A lamp's shoulder has two cast cheeks squeezed together on one pin. The pin is fixed in the first and runs in the second. The datum is the first cheek's outer floor.

- Both cheeks have 9.0 mm bores; the second's outer floor is at 7.4 mm.
- Next come a washer 0.8 thick, which must not turn on the pin (hole 9.16 across with flats 7.75 apart), and a disc spring 0.825 high as fitted.
- A retainer with an M4 shank 6 long bears on the spring at 9.025. It alone sets the force, 570 N.
- On the other side, a cover is fixed by an M4 screw that enters 4 mm. It needs a flat seat 2.1 mm outside the datum, in a well 24.8 across.
- The washer puts 0.7 N m into the pin.
- 5,000 a year.

All its working surfaces are round except one pair of flats, so the pin is turned from free-cutting bar and tapped right through. One M4 thread takes the retainer at one end and the cover's screw at the other; their tips stay about 1 mm apart.

The journal is 8.96 mm, which leaves 0.04 for running in one cheek and for bonding in the other. An 18 mm flange spreads 570 N over about 190 mm² of soft casting, only 3 MPa. It is 2.1 mm thick, which gives the cover its seat.

The pin ends at 8.7 mm, 0.3 short of the retainer, so the retainer presses the spring and never bottoms on the pin. Flats 7.6 mm apart at that end key the washer, so the moving cheek rubs on it and cannot turn the spring or the retainer.

The model, in CadQuery:

```python
"""Shoulder pin. Its flange lies under z = 0; it is bonded in the first cheek and runs in the second."""

import cadquery as cq

RUN = 0.04  # under a reamed or ground bore, for running and for bonding
CHEEK_FLOOR = 3.7
PIN_D = 9
PIN_THREAD = 4
PIN_SINK = 0.9
SHOULDER_FLANGE_D, SHOULDER_FLANGE_T, PIN_DEBURR = 18, 2.1, 0.1
HINGE_SPRING = (18, 9.2, 0.7, 0.825)  # DIN 2093 disc spring: outside, bore, thickness, fitted height
WASHER_T = 0.8
PIN_AF = 7.6
SHOULDER_GRIP = 2 * CHEEK_FLOOR + WASHER_T + HINGE_SPRING[3]
SHOULDER_PIN_L = SHOULDER_GRIP - 0.3  # it ends short of the retainer, which thus sets the friction
SHOULDER_FLAT_L = WASHER_T + HINGE_SPRING[3]


def flats(body, across, top, length):
    """Cuts two flats across Y on the end of a round."""
    sides = (
        cq.Workplane("XY", origin=(0, 0, top - length))
        .pushPoints([(0, 0.75 * across), (0, -0.75 * across)])
        .rect(2 * across, across / 2)
        .extrude(length)
    )
    return body.cut(sides)


def thread_mouth(z, inward, sink=PIN_SINK):
    return (PIN_THREAD / 2 + sink, z), (PIN_THREAD / 2, z + inward * sink)


journal = (PIN_D - RUN) / 2
pin = (
    cq.Workplane("XZ")
    .polyline([
        *thread_mouth(-SHOULDER_FLANGE_T, 1, PIN_DEBURR)[::-1],
        (SHOULDER_FLANGE_D / 2, -SHOULDER_FLANGE_T),
        (SHOULDER_FLANGE_D / 2, 0),
        (journal, 0),
        (journal, SHOULDER_PIN_L - 0.3),
        (journal - 0.3, SHOULDER_PIN_L),
        *thread_mouth(SHOULDER_PIN_L, -1),
    ])
    .close()
    .revolve(360, (0, 0, 0), (0, 1, 0))
)
pin = flats(pin, PIN_AF, SHOULDER_PIN_L, SHOULDER_FLAT_L)

result = pin
```
